One conductor takes line A from its wire clamp to the upper left jaw of a meter adapter: 160 A continuous, 200 A at most, 10 kA in a fault. Datum: adapter's back and meter axis.

Jaw: two contact feet, 18 mm wide, sit on both faces of the bar at x = -36.5, from y = 28.5 to 46.5. Three 3 mm rivets pass through at y = 33 and 42, z = 16.5, and at y = 37.5, z = 10.5. The cover can hold the bar down at y = 50.5.

Clamp: a tinned aluminium collar at x = -68.25, y = -143.5 to -108.5. Its slot is 5.4 wide with its floor at z = 6; the wire, up to 13.4 thick, lies on the bar under a roof at z = 30.2. Wires are stripped 38.1 mm.

Room: z = 6 to 26. Barriers face you at y = 18.1 on the way across, then at x = -65.4 and -70.9 on the way down. We build 10,000 a year.

Copper flat bar, 5 x 15 mm on edge, fits the slot and carries 160 A at 2.1 A/mm². It is tinned because it meets an aluminium collar.

The path needs two right-angle bends, both across the 5 mm side, with one inside radius of 5 mm. The first bend begins at y = 28.5, just where the contact feet end, so they lie on flat metal. A CNC bender does this without a die of its own. The upper end runs on to y = 53 to meet the hold-down.

Inside the collar the full height would leave only 9.2 mm under the roof. The last 38.1 mm is therefore milled down to a tongue 10 mm high, which leaves 14.2 mm for the wire. The tongue carries 3.2 A/mm², or 4.0 at 200 A. Its shoulder marks the strip length, and a 1.5 mm chamfer at the tip leads the wire on. The rivet holes are 3.2 mm.

The model, in build123d:

```python
"""Line bar A."""

from math import cos, radians, tan
from build123d import *

FAR = 200  # beyond every piece
PITCH = 19.5
TERMINAL_Y = -126
TERMINALS = [(k - 3.5) * PITCH for k in range(8)]
STRIP_LENGTH = 38.1
COLLAR_L = 35
TONGUE_TOP, TONGUE_LEAD = 16, 1.5
OUTER_X, INNER_X, ROW_Y = 36.5, 11.2, 37.5
JAWS = [(-OUTER_X, ROW_Y), (-INNER_X, ROW_Y), (OUTER_X, ROW_Y), (OUTER_X, -ROW_Y), (-INNER_X, -ROW_Y), (-OUTER_X, -ROW_Y)]
RIVET_HOLE = 3.2
RIVET_GAP = 9
RIVET_EDGE = 4.5
BAR_T, BAR_R, LANE = 5, 7.5, 9.25
BAR_H, BAR_Z = 15, 6  # 2.1 A a square millimetre at the continuous 160 A, 3.2 in the tongue
BAR_TOP = BAR_Z + BAR_H
BAR_END = TERMINAL_Y - COLLAR_L / 2
SLANT, SLANT_Y, LOAD_Y, LOW_TAIL = 25, 3.5, -10, -61.5
LINE_Y = 21  # keeps the first bend clear of the jaw
TOP_TAIL = 53
RIVETS = [(-RIVET_GAP / 2, BAR_TOP - RIVET_EDGE), (RIVET_GAP / 2, BAR_TOP - RIVET_EDGE), (0, BAR_Z + RIVET_EDGE)]  # the upper pair takes the blade's prying


def slant(x, lanes=0):
    """The point at x on the diagonal bar, or so many lanes beside it."""
    return x, SLANT_Y + x * tan(radians(SLANT)) + lanes * LANE / cos(radians(SLANT))


def lane(n):
    return TERMINALS[0] + n * LANE


BARS = {
    "Line bar A": [(-OUTER_X, TOP_TAIL), (-OUTER_X, LINE_Y), (lane(0), LINE_Y), (TERMINALS[0], BAR_END)],
    "Line bar B": [(-INNER_X, TOP_TAIL), (-INNER_X, LINE_Y - LANE), (lane(1), LINE_Y - LANE), (lane(1), -85), (TERMINALS[1], -96), (TERMINALS[1], BAR_END)],
    "Line bar C": [(OUTER_X, TOP_TAIL), slant(OUTER_X), slant(lane(2)), (lane(2), -70), (TERMINALS[2], -78), (TERMINALS[2], BAR_END)],
    "Load bar C": [(OUTER_X, -27), (OUTER_X, LOW_TAIL), (TERMINALS[5], -74), (TERMINALS[5], BAR_END)],
    "Load bar B": [(-INNER_X, LOW_TAIL), (-INNER_X, LOAD_Y - LANE), (TERMINALS[6], LOAD_Y - LANE), (TERMINALS[6], BAR_END)],
    "Load bar A": [(-OUTER_X, LOW_TAIL), slant(-OUTER_X, -1), (-7, LOAD_Y), (TERMINALS[7], LOAD_Y), (TERMINALS[7], BAR_END)],
}


def level(z):
    return Plane.XY.offset(z)


def outline(points, mode=Mode.ADD):
    """A polygon of the sketch, whichever way round it is listed."""
    turn = sum(a[0] * b[1] - a[1] * b[0] for a, b in zip(points, points[1:] + points[:1]))
    Polygon(*(points if turn > 0 else points[::-1]), align=None, mode=mode)


def corners(x0, x1, y0, y1):
    return [(x0, y0), (x1, y0), (x1, y1), (x0, y1)]


def band(points, width, radius):
    """A face of even width along a middle line with rounded corners."""
    with BuildSketch() as face:
        with BuildLine() as line:
            FilletPolyline(*points, radius=radius) if len(points) > 2 else Line(*points)
        trace(line.edges(), line_width=width)
    return face.sketch


def rivet_holes(name):
    return [(JAWS[list(BARS).index(name)][1] + dy, z) for dy, z in RIVETS]


name = "Line bar A"
path = BARS[name]
holes = rivet_holes(name)
d = RIVET_HOLE

with BuildPart() as bar:
    with BuildSketch(level(BAR_Z)):
        add(band(path, BAR_T, BAR_R))
    extrude(amount=BAR_H, dir=(0, 0, 1))
    with BuildSketch(level(TONGUE_TOP)):  # the tongue; its shoulder stops the stripped wire
        outline(corners(-FAR, FAR, BAR_END, BAR_END + STRIP_LENGTH))
    extrude(amount=BAR_H, mode=Mode.SUBTRACT)
    chamfer(bar.edges().filter_by(Axis.X).group_by(Axis.Y)[0].group_by(Axis.Z)[-1], TONGUE_LEAD)
    with BuildSketch(Plane.YZ.offset(path[0][0])):
        with Locations(holes):
            Circle(d / 2)
    extrude(amount=BAR_T / 2, both=True, mode=Mode.SUBTRACT)

result = bar.part
```
